- Frame of a vial tray's sliding arm; carries the lift drive. 3,000 a year.
- Datum: turret axis, arm at zero. X forward, Y up from the underside, Z right; mm.
- Guide rods: 5 across, at Y 6, Z ±9, from X −154.5 to 42.5, clamped from below by 1.5 plates, each on one 2.9 screw, at X −152 and 40; the plates' flanges stand at X −157.5 and 45.5.
- Reach pinion: module 0.8, 18 teeth, upright on the datum axis, Y 12 to 17; 25 N; stroke −2 to 114.
- Lift motor: 28 square, shaft at (−129.8, 35.5), face at Z 4, shifts ±1 along X.
- Pressed 3.03 axles at (47.5, 24), (47.5, 44); tensioner screw at (−3.5, 35.5).
- Upright rods: 2.97 with 1.96 feet, 73 long, at X 66.5, Z −1.5 and −9.5; removable upwards.
- Gripper: slides on the upright rods, underside from Y 3 to 41; this part stops it at both ends.
- Flat cable: 10-way, clipped under a roof at X −80, Y 39.6.
- Shell screws: (46, 66), (19, 32), (−154, 19.5); inside width Z ±16.8.
- Boards: screws at (−71, 32.5), (−26, 33.5), seat Z −11.6; head board seat X 82.4.

Gears, belt and rods all take their positions from this one part, so it must be stiff and keep its size. I mould it in PBT-GF30, which takes up little moisture.

Everything stands on one web, 2.5 mm thick, at the left side of the arm. Bosses, motor seat and rack rise from it towards the right, all but the head board's two bosses and the two for the clamping plates' screws, which point down, so the mould opens along Z. The rack's teeth point the same way and need no slide. It has 53 teeth, from X −123 to 10, and so covers the whole stroke with teeth to spare.

The guide rods lie in seats that open downwards, so the arm can be lowered onto them. These do need slides. So does the front wall, as the head board's two bosses and the window for its lead face forward.

The motor's holes are slots, which give the ±1 mm for the belt. Bores for axles and upright rods are drilled after moulding, because draft would spoil the fits. The upright rods stand between two lugs: 2 mm bores below and 3 mm above, so they pass in from the top and cannot fall through.

CAD program (build123d, mm):

```python
"""Arm core."""

from math import pi, radians, tan
from build123d import *

CUT = Mode.SUBTRACT
DRAFT = 0.6
PILOT, DEEP_PILOT, SMALL_PILOT, CLEAR = 2.3, 2.1, 1.75, 3.4  # pilots for 2.9 and 2.2 thread-forming screws, and clearance for the 2.9 shell screws
LIFT_MOTOR_PITCH = 23
MODULE = 0.8
PINION_TEETH = 18
PINION_R = MODULE * PINION_TEETH / 2
SHELL_WALL = 2.2
SHELL_SCREWS = [(46, 66), (19, 32), (-154, 19.5)]
CORE_OUTLINE = [(-160, 12), (56, 12), (60, 0), (69.5, 0), (69.5, 50), (73, 50), (73, 79), (38, 79), (33, 42), (-108, 42), (-108, 52.5), (-158, 52.5)]
WEB_Z0, WEB_Z1 = -16, -13.5
ROD_D = 5
ROD_Y = 6
ROD_SPREAD = 9
SADDLES = (-152, 40)
LIFT_MOTOR, LIFT_PINION, LIFT_GEAR = (-129.8, 35.5), (47.5, 24), (47.5, 44)
TENSIONER = (-3.5, 35.5)
TAKE_UP = 1  # the lift motor shifts so far each way to suit the belt
MOTOR_FACE = 4
HUB_Z = 2
LIFT_ROD_X = 66.5
LIFT_RODS = (1.5, 9.5)
LIFT_ROD_LENGTH = 73
LIFT_ROD_SEATS = [(2, 0, 1), (3, LIFT_ROD_LENGTH, -1)]  # bore, height of its mouth and way in
ARM_BOARD_AT, ARM_BOARD_HOLES, LIFT_PLUG_X = (-59, 28.5, -11.6), [(-12, 4), (33, 5)], -44
HEAD_AT = (84, 65.5, 0)
HEAD_SCREWS = [(-11, -9), (11, 9)]
HEAD = Pos(HEAD_AT) * Rot(0, 90, 0)


def outline(points, radius=0, grow=0):
    """A polygon, grown all round and with rounded corners."""
    with BuildSketch() as sketch:
        Polygon(*points, align=None)
        if grow:
            offset(amount=grow, kind=Kind.INTERSECTION)
        if radius:
            fillet(sketch.vertices(), radius)
    return sketch.sketch


def rectangle(x0, x1, y0, y1, radius=0, grow=0):
    return outline([(x0, y0), (x1, y0), (x1, y1), (x0, y1)], radius, grow)


def slot(d, travel):
    """A hole that is drawn out by travel to each side along X."""
    with BuildSketch() as sketch:
        SlotCenterToCenter(2 * travel, d)
    return sketch.sketch


def pad(sketch, z0, z1, angle=DRAFT, mode=Mode.ADD):
    """Extrudes a sketch from z0 to z1; its sides lean in by the draft angle."""
    solid = Solid.extrude(sketch.face(), (0, 0, z1 - z0))
    if angle:
        solid = solid.draft(solid.faces().sort_by(Axis.Z)[1:-1], Plane.XY, angle if z1 > z0 else -angle)
    return add(Pos(0, 0, z0) * solid, mode=mode)


def boss(d, z0, z1, angle=DRAFT, mode=Mode.ADD):
    """A round boss or cored hole, d across at z1 and wider by its draft at z0."""
    root = d / 2 + abs(z1 - z0) * tan(radians(angle))
    return turned([(0, z0), (root, z0), (d / 2, z1), (0, z1)], mode)


def turned(points, mode=Mode.ADD):
    """Revolves a profile of (radius, height) about Z."""
    return add(Solid.revolve(Plane.XZ * outline(points).face(), 360, Axis.Z), mode=mode)


def across(points, width, mode=Mode.ADD):
    """Extrudes a profile of (x, z) to both sides along Y."""
    return add(Solid.extrude(Plane.XZ.offset(width / 2) * outline(points).face(), (0, width, 0)), mode=mode)


def rack(module, first, last, back):
    """The points of a rack along X with teeth toward +Y, its pitch line on Y = 0 and a gap at X = 0."""
    flanks = [(-1.18, -1.25), (-0.36, 1), (0.36, 1), (1.18, -1.25)]
    teeth = [(module * ((k + 0.5) * pi + x), module * y) for k in range(first, last) for x, y in flanks]
    return [*teeth, (teeth[-1][0], -back), (teeth[0][0], -back)]


HOLDING_T = 1.5
HOLDING_BEND = 4
HOLDING_SEAT = ROD_D / 2 - 0.5
LEAD_WINDOW = (-2, 6, 8.2, 12)  # for the sensor board's lead
MOTOR_BAY = (-14.6 - TAKE_UP, 16 + TAKE_UP, -14.6, 14.6)  # about the lift motor's shaft


def axle_seat(z0, z1, reamed):
    boss(3 if reamed else 2.3, z0, z1, 0 if reamed else DRAFT, CUT)


reamed = True

with BuildPart() as core:
    pad(outline(CORE_OUTLINE), WEB_Z0, WEB_Z1)
    with BuildPart(mode=Mode.PRIVATE) as bar:
        with Locations((0, 14.5, -PINION_R)):
            across(rack(MODULE, -49, 4, 7), 5)
        pad(rectangle(-130, 20, 12.5, 16.5), WEB_Z1, 0, mode=Mode.INTERSECT)
    add(bar.part)
    pad(rectangle(-104, -10, 39.65, 41.9), WEB_Z1, 6)  # roof for the flat cable
    with Locations(LIFT_MOTOR):
        pad(rectangle(-17 - TAKE_UP, 15 + TAKE_UP, -14.3, 16.9), WEB_Z1, MOTOR_FACE + 2.5)
        pad(rectangle(*MOTOR_BAY), WEB_Z0, MOTOR_FACE, mode=CUT)
        pad(slot(22.1, TAKE_UP), MOTOR_FACE, MOTOR_FACE + 2.5, 0, CUT)
        with GridLocations(LIFT_MOTOR_PITCH, LIFT_MOTOR_PITCH, 2, 2):
            pad(slot(2.7, TAKE_UP), MOTOR_FACE, MOTOR_FACE + 2.5, 0, CUT)
    for x, facing in zip(SADDLES, (180, 0)):  # seats for the ends of the guide rods
        with Locations(Pos(x, 13.7) * Rot(0, 0, facing)):
            pad(rectangle(-4.3, HOLDING_BEND + HOLDING_T - 0.1, -1.7, 1.7), WEB_Z0, 13.9)
        with Locations(Pos(x, ROD_Y) * Rot(90, 0, facing)):
            pad(rectangle(-2, 3.2, -13.8, 13.8), -7, HOLDING_SEAT)
            boss(6.4, -7, HOLDING_SEAT)
            boss(PILOT, HOLDING_SEAT, -7.3, 0, CUT)
            with GridLocations(0, 2 * ROD_SPREAD, 1, 2):
                pad(rectangle(-3, 4, -2.55, 2.55), HOLDING_SEAT, 0, 1, CUT)
                with Locations(Rot(0, 90, 0)):
                    boss(ROD_D, -3, 4, 0, CUT)
    with Locations(SHELL_SCREWS):
        boss(11, WEB_Z1, 0)
        boss(7, WEB_Z0, -SHELL_WALL, mode=CUT)
        boss(CLEAR, -SHELL_WALL, 0, 0, CUT)
    with Locations(LIFT_PINION, LIFT_GEAR):
        boss(7, WEB_Z1, HUB_Z - 0.1)
        axle_seat(HUB_Z, WEB_Z0, reamed)
    with Locations(ARM_BOARD_AT[:2]), Locations(ARM_BOARD_HOLES):
        boss(5, WEB_Z1, ARM_BOARD_AT[2])
        boss(SMALL_PILOT, WEB_Z0, ARM_BOARD_AT[2], 0, CUT)
    with Locations((ARM_BOARD_AT[0] + LIFT_PLUG_X, ARM_BOARD_AT[1])):  # backs the lift motor's socket
        boss(3, WEB_Z1, ARM_BOARD_AT[2])
    with Locations(TENSIONER):
        boss(6.4, WEB_Z1, HUB_Z - 2.6)
        boss(DEEP_PILOT, HUB_Z, WEB_Z1, mode=CUT)
    pad(rectangle(62.5, 69.5, 0, 3.1), WEB_Z0, 1.6)  # lugs for the lift rods; the lower one is also the gripper's bottom stop
    pad(rectangle(62.5, 71.5, 68.9, LIFT_ROD_LENGTH), WEB_Z1, 1.6)
    if reamed:
        with Locations([Pos(LIFT_ROD_X, 0, -z) * Rot(-90, 0, 0) for z in LIFT_RODS]):
            for d, mouth, inward in LIFT_ROD_SEATS:
                boss(d, mouth - inward, mouth + 5 * inward, 0, CUT)
    pad(rectangle(70.3, 73, 50, 79), WEB_Z0, 14.3)  # front wall; its underside is the gripper's top stop
    with Locations(HEAD), Locations(HEAD_SCREWS):
        boss(5, -12, -1.6)
        boss(SMALL_PILOT, -1.6, -11, 0, CUT)
    with Locations(HEAD):
        pad(rectangle(*LEAD_WINDOW), -10, -14, mode=CUT)

result = core.part
```
